This plate ties a coater's hot table to the carriage that moves it. x and y count from the table's middle, z from the carriage's top.

- **Carriage:** bears on x ±70, y ±51 to ±73.5; M6 at (±50, ±64).
- **Table:** up to 160 °C, on four 15.5 mm spacers at (±130, ±90), z 12. Each corner creeps 0.5 outward; the middle must stay put.
- **Hold-down:** a 7.9 mm bush from the table passes through at each spacer. Springs on it, 21 across and 6.6 high with its head, press up with 131 N and must stay above z 0.
- **Insulating board:** 235 x 111 x 8, corners rounded to R 8, centred, top at z 12.
- **Heater guard:** M3 at (±110, ±72).
- **Leads and hose:** a bundle 7.5 mm across at (-48, -79).
- **Edges:** chain bracket at y -110, M4 at x -3, 13; earth strap at y 110, M4 at x 20; all at z 6.
- **Cable tie:** its mount hangs under the plate, M4 from below at (-108, -96).

The die may rest on the table with 70 N. 60 a year.

The table has to grow without shifting its middle. At each spacer I cut a slot, 8 mm wide and 10 mm long, that points to the middle. The 7.9 mm bush has 1 mm of travel either way for its 0.5 mm, and the four directions together keep the centre in place. Wells 23 mm wide and 7 mm deep hide the springs from below.

The plate is 300 x 220 x 12 mm, milled from 6061-T6 and anodised. The board lies in a recess 8 mm deep with 0.5 mm of play all round. This leaves a 4 mm floor there, but a full-depth rim 54 mm wide along each side. If 70 N lands on one end's spacers, 60 mm beyond the carriage, the two rims bend by 70 x 60³ / (3 x 70,000 x 15,550) = 0.005 mm.

The M6 heads are sunk 6.5 mm. The hole for leads and hose is chamfered 1.5 mm on both sides, so that no edge of the plate cuts them. The carriage's edge, at y -73.5, must not cut them either: a 12 mm hole would reach y -73, and that edge would stand 0.5 mm into it. So the hole is 10 mm wide, which still passes the 7.5 mm bundle. Its wall ends at y -74; only the lower chamfer opens past the carriage's edge, to y -72.5, and leads that run straight down the wall clear that edge by 0.5 mm.

Threads in the front and rear edges take bracket and earth strap. Anodised all over, the plate would not be earthed, as the oxide insulates. So the strap's thread and a spot 10 mm across round it are masked before anodising, and so are the four M3 threads, through which the heater guard is earthed.

The part in CadQuery (millimetres):

```python
"""Carriage plate."""

import math
import cadquery as cq


def both(*sizes):
    """Each size to either side of the middle."""
    return sorted(side * size for size in sizes for side in (-1, 1))


def row(pitch, count, middle=0):
    """Evenly spaced places about a middle."""
    return [middle + pitch * (k - (count - 1) / 2) for k in range(count)]


def grid(xs, ys, zs):
    """Every point that these coordinates give; each is a number or a list."""
    xs, ys, zs = (v if isinstance(v, (list, tuple)) else [v] for v in (xs, ys, zs))
    return [(x, y, z) for x in xs for y in ys for z in zs]


PITCH = {3: 0.5, 4: 0.7, 5: 0.8, 6: 1, 8: 1.25}
CLEARANCE = {3: 3.4, 4: 4.5, 5: 5.5, 6: 6.6, 8: 9}
COUNTERBORE = {3: 6.5, 4: 8, 5: 9.5, 6: 11}
SADDLE_SCREWS = both(50), both(64)
SADDLE_L, SADDLE_T = 300, 12
SADDLE_HOLE_AT, SADDLE_HOLE_D = (-48, -79), 10  # for leads and hose; its wall ends short of the carriage's edge at y -73.5
SPACERS = (both(130), both(90))
BUSH_SLOT = (8, 10)
BUSH_WELL = (23, 7)
TABLE_W = 220
PAN_SCREWS = (both(110), both(72))
BOARD_SIZE = (235, 111, 8)
BOARD_R = 8
BOARD_PLAY = 1
STRAP_X = 20  # the earth strap from the table's rear edge to the carriage plate's
TOW_X = 5
TOW_PITCH = 16
LOOP_TIE = (-108, -96)  # under the carriage plate; with this tie cut, the table's lines let it be lifted 150 and turned over


def tap(points, plane, m, engaged):
    """Blind tapped holes for screws that go in so far: the thread runs on 1.5 pitches, the drill 2 more.

    The named plane's normal points out of the tapped face.
    """
    core, thread = (m - PITCH[m]) / 2, engaged + 1.5 * PITCH[m]
    deep = thread + 2 * PITCH[m]
    tool = (
        cq.Workplane("XZ")
        .polyline([(0, 0), (m / 2, 0), (m / 2, -thread), (core, -thread), (core, -deep), (0, -deep - 0.6 * core)])
        .close()
        .revolve(360, (0, 0, 0), (0, 1, 0))
        .val()
    )
    return cq.Compound.makeCompound([tool.moved(cq.Plane.named(plane, p).location) for p in points])


# plate with the cable hole, both rims chamfered
plate = (
    cq.Workplane("XY")
    .box(SADDLE_L, TABLE_W, SADDLE_T, centered=(True, True, False))
    .faces(">Z")
    .workplane(origin=(0, 0, SADDLE_T))
    .pushPoints([SADDLE_HOLE_AT])
    .hole(SADDLE_HOLE_D)
    .edges("%CIRCLE")
    .chamfer(1.5)
)

# the insulating board's recess
recess = (
    cq.Workplane("XY", origin=(0, 0, SADDLE_T - BOARD_SIZE[2]))
    .rect(BOARD_SIZE[0] + BOARD_PLAY, BOARD_SIZE[1] + BOARD_PLAY)
    .extrude(BOARD_SIZE[2])
    .edges("|Z")
    .fillet(BOARD_R + BOARD_PLAY / 2)
)
plate = plate.cut(recess)

plate = (
    plate.faces(">Z")
    .workplane(origin=(0, 0, SADDLE_T))
    .pushPoints(grid(*SADDLE_SCREWS, 0))
    .cboreHole(CLEARANCE[6], COUNTERBORE[6], 6.5)
    .faces("<Z")
    .workplane(origin=(0, 0, 0))
    .pushPoints(grid(*SPACERS, 0))
    .hole(*BUSH_WELL)
)

# bush slots point to the table's middle
for x, y, _ in grid(*SPACERS, 0):
    slot = (
        cq.Workplane("XY", origin=(x, y, 0))
        .slot2D(*BUSH_SLOT[::-1], angle=math.degrees(math.atan2(y, x)))
        .extrude(SADDLE_T)
    )
    plate = plate.cut(slot)

plate = (
    plate.cut(tap([(*LOOP_TIE, 0)], "YX", 4, 6))
    .cut(tap(grid(*PAN_SCREWS, SADDLE_T), "XY", 3, 5.5))  # masked before anodising: they earth the heater guard
    .cut(tap(grid(row(TOW_PITCH, 2, TOW_X), -TABLE_W / 2, SADDLE_T / 2), "XZ", 4, 6.5))
    .cut(tap([(STRAP_X, TABLE_W / 2, SADDLE_T / 2)], "ZX", 4, 6.5))  # masked too, with a spot 10 across round it
)

result = plate
```
